A floor robot carries a spinning laser scanner on its deck, and this part shields it. Heights are above the floor; angles count from the robot's right, about the scanner's axis.

- Scanner: base 29 mm in radius up to 73 mm; spinning head 27.5 mm in radius up to 90.6 mm. Two 7 mm lenses, 6 mm to either side of the axis, look out at 83.2 mm.
- Block at most 40° of the view in total.
- The part stands in a deck hole of 34.3 mm radius, whose upper edge lies at 75.8 mm.
- It is held against three bosses under the deck, at radius 39 mm and 90°, 210° and 330°. Their faces look down at 67.4 mm and take 2.6 mm screws.
- The scanner's own ears lie at 0°, 120° and 240°, with upper faces at 64.5 mm.
- Top below 104 mm.
- A hand may press with 100 N on the rim.
- 200,000 a year, for indoor use.

The scanner must see out while the roof carries 100 N, so I join roof and foot by three posts only. Each is 4.5 mm wide and hides under 9° as seen from the scanner's axis, about 26° in all. The lenses sit beside that axis, so what they really lose has to be tested. They stand at the angles of the three bosses, so a load goes down the post and out through one ear to its screw. With the whole 100 N on one post, its 4.5 × 2.3 mm section sees 9.7 MPa, which suits ABS. That load bends the ear, for the screw's axis lies 5 mm outside the sleeve. In an ear 2.6 mm thick, 100 × 5 / (9 × 2.6² / 6) would make 49 MPa, where ABS yields at about 40. So the ears are 3.6 mm thick, which brings this to 26 MPa, and reach in under the sleeve's wall. The screw heads are sunk 1 mm into them, so that the last millimetre of thickness costs the threads no depth. The sleeve's 2 mm wall takes up part of the ear's bending; that wall and the rim between posts have to be tested.

The windows run from about 77 to 89.5 mm, well clear of the lenses. The roof is 2 mm thick and ends at 94 mm, which leaves 1.4 mm over the spinning head. Below the windows the cover widens to a sleeve of 34 mm radius, 0.3 mm inside the deck's hole. Its foot stops at 64.8 mm, just above the scanner's ears. The cover's own ears reach 1 mm lower, between the scanner's.

It is injection moulded, with three side cores for the windows. Three ears, 3.6 mm thick, take the screws from below.

The part in CadQuery (millimetres):

```python
"""Turret cover."""

import cadquery as cq

WALL = 2.0
MEDIUM = 2.6  # thread-forming screws
THROUGH = {MEDIUM: 2.9}

HEIGHT = 94
TURRET_R, TURRET_RING_R, TURRET_INNER_R = 32.3, 34, 30
TURRET_SILL, TURRET_EAVE, TURRET_FOOT = 77, 89.5, 64.8
TURRET_POSTS, TURRET_POST_WIDTH = (90, 210, 330), 4.5
TURRET_SCREW_R, TURRET_EAR, TURRET_EAR_TOP = 39, 9, TURRET_FOOT + 2.6
TURRET_EAR_FOOT, TURRET_HEAD_D = TURRET_FOOT - 1, 5.6  # 3.6 thick, the ears carry 100 N; the screw heads are sunk into them


def turned(*corners):
    """A profile (radius, z) revolved about z. Its seam lies forward."""
    return cq.Workplane("YZ").polyline(corners).close().revolve(360, (0, 0), (0, 1))


def at_posts(workplane, radius):
    return workplane.polarArray(radius, TURRET_POSTS[0], 360, len(TURRET_POSTS))


def turret_room():
    sleeve = TURRET_RING_R - WALL
    return turned((0, TURRET_FOOT), (sleeve, TURRET_FOOT), (sleeve - 0.2, TURRET_SILL - WALL), (TURRET_INNER_R + 0.2, TURRET_SILL - WALL),
                  (TURRET_INNER_R - 0.1, HEIGHT - WALL), (0, HEIGHT - WALL))


cover = (
    turned((0, TURRET_FOOT), (TURRET_RING_R, TURRET_FOOT), (TURRET_RING_R - 0.2, TURRET_SILL - 0.4),
           (TURRET_R + 0.2, TURRET_SILL - 0.2), (TURRET_R - 0.1, HEIGHT), (0, HEIGHT))
    .edges("%CIRCLE and >Z").fillet(1.8)
    .edges(cq.selectors.NearestToPointSelector((0, 0, TURRET_SILL - 0.4))).fillet(0.8)
    .cut(turret_room())
    .cut(turned((28, HEIGHT), (28.2, HEIGHT - 0.5), (29, HEIGHT - 0.5), (29.2, HEIGHT)))
)

# three windows between the posts
windows = turned((29, TURRET_SILL + 0.3), (TURRET_RING_R, TURRET_SILL - 0.2), (TURRET_RING_R, TURRET_EAVE + 0.2), (29, TURRET_EAVE - 0.3))
posts = (
    at_posts(cq.Workplane("XY", origin=(0, 0, TURRET_FOOT)), TURRET_R)
    .rect(10, TURRET_POST_WIDTH)
    .extrude(HEIGHT - TURRET_FOOT)
)
cover = cover.cut(windows.cut(posts))

# ears, which reach in under the sleeve's wall and stop just short of the mould's core
ear_plane = cq.Workplane("XY", origin=(0, 0, TURRET_EAR_FOOT))
ear_height = TURRET_EAR_TOP - TURRET_EAR_FOOT
ears = (
    at_posts(ear_plane, (TURRET_R + TURRET_SCREW_R) / 2)
    .slot2D(TURRET_SCREW_R - TURRET_R + TURRET_EAR, TURRET_EAR)
    .extrude(ear_height)
    .cut(ear_plane.circle(TURRET_RING_R - WALL + 0.1).extrude(ear_height))
)
heads = at_posts(ear_plane, TURRET_SCREW_R).circle(TURRET_HEAD_D / 2).extrude(TURRET_FOOT - TURRET_EAR_FOOT)
screw_holes = at_posts(ear_plane, TURRET_SCREW_R).circle(THROUGH[MEDIUM] / 2).extrude(ear_height)

result = cover.union(ears.cut(heads).cut(screw_holes))
```
